Raising a hand lever by 50 degrees slackens the saw's blade. I need the piece that turns with the lever and holds up the roller of the tension rocker.

Datum: the pivot axis, where it meets the flat rear face of an iron horn; x right, y back, z up.

- Pivot: a fixed sleeve 11.88 mm across and 10 mm long, clamped by an M8 screw and a 16 mm washer.
- Roller: 12 mm across. With the lever down its axis lies at x = -5, z = 40, and it presses down with 1,400 x 76 / 136 = 780 N. It runs between cheeks at y = -7.5 and 13.5.
- Lever: a 10 mm rod with an M10 end and a lock nut. It points left at y = 8, z = -8.

With the lever up, the roller must have sunk at least 17 mm. With it down, the load itself must keep it there. Dry, dusty room; 3,000 a year.

The piece has to carry 780 N, let the roller down on command and stay put in between.

The roller rests on a flat land 34 mm above the pivot. It sits 5 mm to the lever's side, so its load holds the lever down with 780 x 5 = 3.9 N m. A nose 10 mm high, 0.2 mm from the roller, stops the cam from turning further. Raising the lever brings the steep left flank under the roller, which sinks about 19 mm.

Nose, steep flank and thickened arm would take much milling, so I investment cast the cam in C45 steel and machine only the bore, the arm's end and the thread. Contact pressure on the land is 0.418 x √(780 x 210,000 / (9.6 x 6)) = 700 MPa, so the land is hardened.

The plate is 9.6 mm thick on the 10 mm sleeve, so the tight screw can't pinch it. The arm thickens to 15.8 mm for the M10 thread, which ends in a round window where the tap runs out.

CAD program (FreeCAD, mm):

```python
"""Release cam. The roller rests past centre, against the nose; the origin lies on the pivot, on the horn's face."""

import math

import FreeCAD as App
import Part
from FreeCAD import Vector

ROCKER_Z = 57
ROLLER_X = -60
ROLLER_D = 12
CAM_AT = (-55, 17)
CAM_T = 10
CAM_ARM_HALF = 8.5
LEVER_AT = (-45, 8, -8)
CAM_BORE = 12
CAM_LAND, LEVER_WINDOW, CAM_STOCK = ROCKER_Z - CAM_AT[1] - ROLLER_D / 2, 19, 0.45


def outline(*corners):
    """A face through corners (u, v) or (u, v, radius)."""
    points = [Vector(corner[0], corner[1], 0) for corner in corners]
    sides = []
    for i, corner in enumerate(corners):
        at = points[i]
        if len(corner) == 3:
            radius = corner[2]
            back = (points[i - 1] - at).normalize()
            ahead = (points[(i + 1) % len(points)] - at).normalize()
            half = back.getAngle(ahead) / 2
            reach = radius / math.tan(half)
            middle = at + (back + ahead).normalize() * (radius / math.sin(half) - radius)
            sides.append((at + back * reach, middle, at + ahead * reach))
        else:
            sides.append((at, None, at))
    edges = []
    for i, (start, middle, end) in enumerate(sides):
        edges.append(Part.LineSegment(sides[i - 1][2], start).toShape())
        if middle is not None:
            edges.append(Part.Arc(start, middle, end).toShape())
    return Part.Face(Part.Wire(edges))


def release_cam_casting():
    x, y, z = LEVER_AT
    nose, end, low, high = ROLLER_X - CAM_AT[0] + ROLLER_D / 2 + 0.2, x - CAM_STOCK, z - CAM_ARM_HALF, z + CAM_ARM_HALF

    plate = outline((12, low, 8), (12, CAM_LAND + 10, 3), (nose, CAM_LAND + 10, 1), (nose, CAM_LAND, 3),
                    (-10, CAM_LAND, 5), (-13, high, 3), (end, high), (end, low))
    plate.rotate(Vector(0, 0, 0), Vector(1, 0, 0), 90)
    plate.translate(Vector(0, 0.2, 0))
    plate = plate.extrude(Vector(0, CAM_T - 0.4, 0))

    arm = outline((end, 0.2), (-14, 0.2), (-14, CAM_T - 0.2), (-17, CAM_T - 0.2, 1.5), (-17, 2 * y, 1), (end, 2 * y))
    arm.translate(Vector(0, 0, low))
    arm = arm.extrude(Vector(0, 0, high - low))

    bore = Part.makeCylinder((CAM_BORE - 1.5) / 2, CAM_T, Vector(0, 0, 0), Vector(0, 1, 0))

    # A moulded pocket with a round edge at its floor.
    floor = y - 5.5
    room = Part.makeCylinder(11 / 2, 2 * y - floor, Vector(x + LEVER_WINDOW, floor, z), Vector(0, 1, 0))
    room = room.makeFillet(0.8, [e for e in room.Edges if abs(e.CenterOfMass.y - floor) < 0.01])

    return plate.fuse(arm).removeSplitter().cut(bore).cut(room)


x, y, z = LEVER_AT
stock = Part.makeBox(5, 40, 40, Vector(x - 5, y - 20, z - 20))
pivot_bore = Part.makeCylinder(CAM_BORE / 2, CAM_T, Vector(0, 0, 0), Vector(0, 1, 0))
lever_bore = Part.makeCylinder(10 / 2, LEVER_WINDOW, Vector(x, y, z), Vector(1, 0, 0))
cam = release_cam_casting().cut(stock).cut(pivot_bore).cut(lever_bore)

result = cam.removeSplitter()
Part.show(result)
```
